This closes a small four-pole toy plug from below and clamps its lead, with no screws or glue. 30,000 a year.

Datum: plug centre, at the body's lower rim; the lead leaves toward -y.

- Body: 12.72 mm square inside, roof at 5.3 mm. Windows in both side walls at y = ±4, 3 mm long, from 3.1 to 4.2 mm up. Beside the outlet, at x = ±5, two ribs reach in to y = -6.17.
- Outlet: 6.8 mm wide inside, to y = -11.1. Its end wall, out to y = -12.2, has a notch for the lead, 6.0 mm wide, open below and 4.7 mm high. Windows at y = -9.3, 2 mm long, from 2.8 to 4.0 mm up. Its walls can spring 0.25 mm.
- Lead: flat, 5.6 by 1.4 mm. Upper jaws at y = -7.6 and -10.7, 4.3 mm up.
- Four blades, 1.4 by 0.2 mm, pressed down through the lead at x = ±0.7 and ±2.1, alternating 0.85 mm either side of y = -4. They need backing below.
- Socket: studs at x = ±4, y = 4, 4.8 mm across, rising 1.7 mm into the plug. At y = -4 a rim of the same height surrounds a well 2.8 mm wide and 10.8 mm long, which shortens to 7 mm below the rim; in it, sprung blades 0.3 mm thick meet the plug's. Under the outlet a key rises 1.5 mm.

A child pushes on the roof with 50 N.

A floor 1.1 mm thick, 2.0 mm above the rim, leaves the socket's studs their room.

Slits free four arms along its sides, 0.9 mm thick, each with a barb that reaches 0.3 mm into a window. Bending 0.3 mm over about 4.2 mm strains an arm by some 2.3 %, which is why I mould it in acetal. In the outlet there is no length for arms, so two rigid barbs of 0.25 mm let the body's walls do the springing.

Low ribs under the upper jaws leave 1.0 mm for a lead of 1.4, so it is squeezed and resists a pull. How hard a pull it stands I have not worked out; that needs a test.

Slits in the floor grip the blades, and a tongue 1.5 mm thick below it backs them from between.

A post at the centre ends 0.1 mm under the roof: it passes the push on to the floor as the plug goes home, and it stops the lead's end. Below, a peg fits between the two studs, and a rib stands 0.02 mm off them on the lead's side, to back them if they lean.

The part in CadQuery (millimetres):

```python
"""Plug base. The floor that snaps into the body on four springy arms, and into the outlet on two barbs, between the jaws that clamp the lead. Its tongue backs the four blades."""

import cadquery as cq

PITCH = 8
CLUTCH = 0.08  # interference of the fits that a hand makes and parts; it asks for brick moulds, which hold each size to 0.02
GRIP = 0.04  # interference of the stiffer and the smaller fits
PLAY = 0.2  # clearance of the system's running fits
STEP = PLAY / 2  # end play, and the clearance of pieces that only locate each other
STUD = 4.8
WALL = 1.2  # of hidden ribs and bosses
BEYOND = 1  # a cut runs so far past the face that it opens
PLUG_H = 6.4
PLUG_TOP = 1.1
PLUG_ROOM = PITCH + STUD - CLUTCH
WELL_W = 2.8
WELL_OPEN = 7
OUTLET_W = 9
OUTLET_TO = -12.2
PLUG_FLOOR = (2.0, 3.1)
PLUG_WINDOW = (3, 1.1)
OUTLET_WINDOW, OUTLET_WINDOW_AT, OUTLET_SILL = (2, 1.2), -9.3, 2.8
CORE_D = 1.4
LEAD_W = 4 * CORE_D
LEAD_GRIP = 1.0  # between the jaws that close on the lead
JAW_L, PLUG_JAWS = 1, (-10.7, -7.6)
PLUG_ARM, PLUG_ARM_SLIT, PLUG_ARM_ROOT = 0.9, 0.6, 1.2
PLUG_BARB, PLUG_BARB_Y = 0.3, (4.3, 5.3)
OUTLET_BARB = 0.25  # these barbs are rigid, and the short walls of the outlet spring no further
FOUR = (-1.5, -0.5, 0.5, 1.5)  # four places in a row, in pitches
CORE_UP = PLUG_FLOOR[1] + CORE_D / 2
BLADE_T = 0.3
BLADE_PRELOAD, BLADE_ROOM = 0.2, 0.35  # how far the plug bends a blade of the socket, with 1.6 N, and the gap behind it
FORK_W, FORK_T = 1.4, 0.2  # the plug's blades, which pierce the lead
SIDES = (1, -1)


def slab(x, y, z):
    """A block between two values on each axis."""
    return (
        cq.Workplane("XY")
        .box(abs(x[1] - x[0]), abs(y[1] - y[0]), abs(z[1] - z[0]))
        .translate((sum(x) / 2, sum(y) / 2, sum(z) / 2))
    )


def about(middle, size):
    return middle - size / 2, middle + size / 2


POLES = [(CORE_D * n, side) for n, side in zip(FOUR, (-1, 1, -1, 1))]
SOCKET_BLADE_Y = WELL_W / 2 - BLADE_ROOM  # the outer faces of the blades, from the middle of the well
PLUG_BLADE_Y = SOCKET_BLADE_Y - BLADE_T + BLADE_PRELOAD


def blade_slits(body, face, width, thickness, z):
    """Each grips a blade whose outer face lies so far from the middle of the well."""
    for x, side in POLES:
        y = [-PITCH / 2 + side * y for y in about(face - thickness / 2, thickness - GRIP / 2)]
        body = body.cut(slab(about(x, width - GRIP), y, z))
    return body


low, high = PLUG_FLOOR
half, outlet = PLUG_ROOM / 2 - STEP, OUTLET_W / 2 - PLUG_TOP - STEP / 2
part = (
    slab((-half, half), (PLAY - half, half), PLUG_FLOOR)
    .union(slab((-outlet, outlet), (0, OUTLET_TO + PLUG_TOP + STEP), PLUG_FLOOR))
    .union(slab(about(0, LEAD_W + PLAY), (0, OUTLET_TO), PLUG_FLOOR))
)
for y in PLUG_JAWS:
    part = part.union(slab(about(0, LEAD_W), about(y, JAW_L - PLAY), (high, CORE_UP - LEAD_GRIP / 2)))
part = part.union(slab(about(0, WELL_OPEN - 2 * PLAY), about(-PITCH / 2, 2 * (PLUG_BLADE_Y - FORK_T)), (PLAY, low)))
part = part.union(cq.Workplane("XY", origin=(0, PITCH / 2, PLAY)).circle((PITCH - STUD - PLAY) / 2).extrude(low))
studs = (PITCH - STUD) / 2 - GRIP / 2
part = part.union(slab(about(0, PITCH + WALL), (studs - WALL, studs), (PLAY, low)))  # backs the studs on the side of the lead, 0.02 off them
# bears on the roof as the plug is pushed home, and stops the end of the lead
part = part.union(cq.Workplane("XY", origin=(0, 0, low)).circle(WALL).extrude(PLUG_H - PLUG_TOP - STEP - low))
part = blade_slits(part, PLUG_BLADE_Y, FORK_W, FORK_T, PLUG_FLOOR)

inner, crest, top = half - PLUG_ARM, half + STEP + PLUG_BARB, high + PLUG_WINDOW[1] - STEP
for s in SIDES:
    for side in SIDES:
        part = part.cut(slab((side * (inner - PLUG_ARM_SLIT), side * inner), (s * PLUG_ARM_ROOT / 2, s * (half + BEYOND)), PLUG_FLOOR))
    barb = (
        cq.Workplane("XZ", origin=(0, s * sum(PLUG_BARB_Y) / 2, 0))
        .polyline([(inner, high), (crest, high), (crest, high + PLAY), (half - STEP, top), (inner, top)])
        .close()
        .extrude((PLUG_BARB_Y[1] - PLUG_BARB_Y[0]) / 2, both=True)
    )
    part = part.union(barb).union(barb.mirror("YZ"))

inner, crest, top = LEAD_W / 2 + STEP / 2, outlet + STEP / 2 + OUTLET_BARB, OUTLET_SILL + OUTLET_WINDOW[1] - STEP
barb = (
    cq.Workplane("XZ", origin=(0, OUTLET_WINDOW_AT, 0))
    .polyline([(inner, OUTLET_SILL), (crest, OUTLET_SILL), (crest, high), (outlet - STEP, top), (inner, top)])
    .close()
    .extrude(OUTLET_WINDOW[0] / 2 - STEP, both=True)
)
part = part.union(barb).union(barb.mirror("YZ"))

result = part
```
